Each suspension arm of a small six-wheeled robot is a flat steel leaf that rocks 20 degrees each way about a 20 mm pin, and we need the piece that joins leaf to pin, 400 a year. From the pin's axis, the leaf's upper face lies 27 mm below, with holes for M6 at 24 mm across and 36 mm along. The pin runs in two flanged plain bushes, 23 mm outside and 16.5 mm long with 1.5 mm flanges, inside a fork 45.4 mm wide. Rubber buffers of 25 mm diameter press down 35 mm either side of the axis; the longest reach to 6 mm above it. Solid ledges 20.7 mm above the axis, with 33 mm between their inner edges and reaching 48 mm either side of the axis along the leaf, end the travel. A wheel 180 mm along the leaf can push up with 440 N, in wet and grit.

One block has to be bearing housing, leaf clamp and travel stop. I mill it from 6061, 42 mm wide; with the two flanges that makes 45 mm, which leaves 0.4 mm of side play in the fork. The 23 mm bore is reamed for the bushes.

Wings reach 54 mm each way, with their tops 6 mm above the axis, where the longest buffers just touch. Beyond 44 mm each wing slopes down by 20 degrees, so at full travel it lies flat on the ledges instead of striking with an edge. The stop force is 440 N x 180 / 44 = 1.8 kN, on about 78 mm²: some 23 MPa.

The underside is a flat pad 27 mm below the axis, with four blind M6 threads 15 mm deep. They stand beside the bore, so they don't break into it. Two set-ups do the milling and reaming, and anodising follows.

CAD program (CadQuery, mm):

```python
"""Saddle."""

import math
import cadquery as cq

TYRE_D = 205
AXLE_Z = TYRE_D / 2
SIDES = (-1, 1)
AXLE_FLAT = 6.5
LEAF_T = 4
LEAF_Z = AXLE_Z + AXLE_FLAT
LEAF_TOP = LEAF_Z + LEAF_T
PIVOT_Z = 140
SADDLE_BOLTS = (24, 36)
SADDLE_W, SADDLE_PAD, SADDLE_WING, SADDLE_WING_Z, SADDLE_R = 42, 52, 54, 6, 18
BUSH_D = 23
SWING, WING_KNEE = 20, 44  # at 20 degrees a wing's sloped tip lies flat on the fork's ledges
PITCHES = {3: 0.5, 4: 0.7, 5: 0.8, 6: 1, 8: 1.25, 12: 1.75}
THREAD_DEPTH = {4: 10, 5: 12, 6: 15, 8: 15.5}


def tan(degrees):
    return math.tan(math.radians(degrees))


def tap_drill(d):
    return round(d - PITCHES[d] + 0.001, 1)


def tapped(body, plane, spacing, d):
    """Blind threads, drilled three pitches deeper than they are tapped."""
    places = plane.rarray(*spacing, 2, 2)
    thread = places.circle(d / 2).extrude(THREAD_DEPTH[d], combine=False)
    drill = places.circle(tap_drill(d) / 2).extrude(THREAD_DEPTH[d] + 3 * PITCHES[d], combine=False)
    return body.cut(thread).cut(drill)


def rounded(body, y, z, radius):
    """Fillet the edge along X that passes through (y, z)."""
    return body.edges("|X").edges(cq.selectors.NearestToPointSelector((0, y, z))).fillet(radius)


pad, tip = LEAF_TOP - PIVOT_Z, SADDLE_WING_Z - (SADDLE_WING - WING_KNEE) * tan(SWING)
corners = [
    (SADDLE_PAD / 2, pad, 3),
    (SADDLE_PAD / 2 + 4, pad + 14, 12),
    (SADDLE_WING, tip - 6, 2),
    (SADDLE_WING, tip, 2),
]
half = [(y, z) for y, z, _ in corners] + [(WING_KNEE, SADDLE_WING_Z)]

saddle = (
    cq.Workplane("YZ")
    .polyline(half + [(-y, z) for y, z in reversed(half)])
    .close()
    .extrude(SADDLE_W / 2, both=True)
)
for y, z, radius in corners:
    for side in SIDES:
        saddle = rounded(saddle, side * y, z, radius)

saddle = saddle.union(cq.Workplane("YZ").circle(SADDLE_R).extrude(SADDLE_W / 2, both=True))
for side in SIDES:
    saddle = rounded(saddle, side * math.sqrt(SADDLE_R**2 - SADDLE_WING_Z**2), SADDLE_WING_Z, 9)

saddle = saddle.cut(cq.Workplane("YZ").circle(BUSH_D / 2).extrude(SADDLE_W / 2, both=True))
saddle = saddle.edges("%CIRCLE").filter(lambda e: e.IsClosed()).chamfer(0.4)
saddle = tapped(saddle, cq.Workplane("XY", origin=(0, 0, pad)), SADDLE_BOLTS, 6)

result = saddle
```
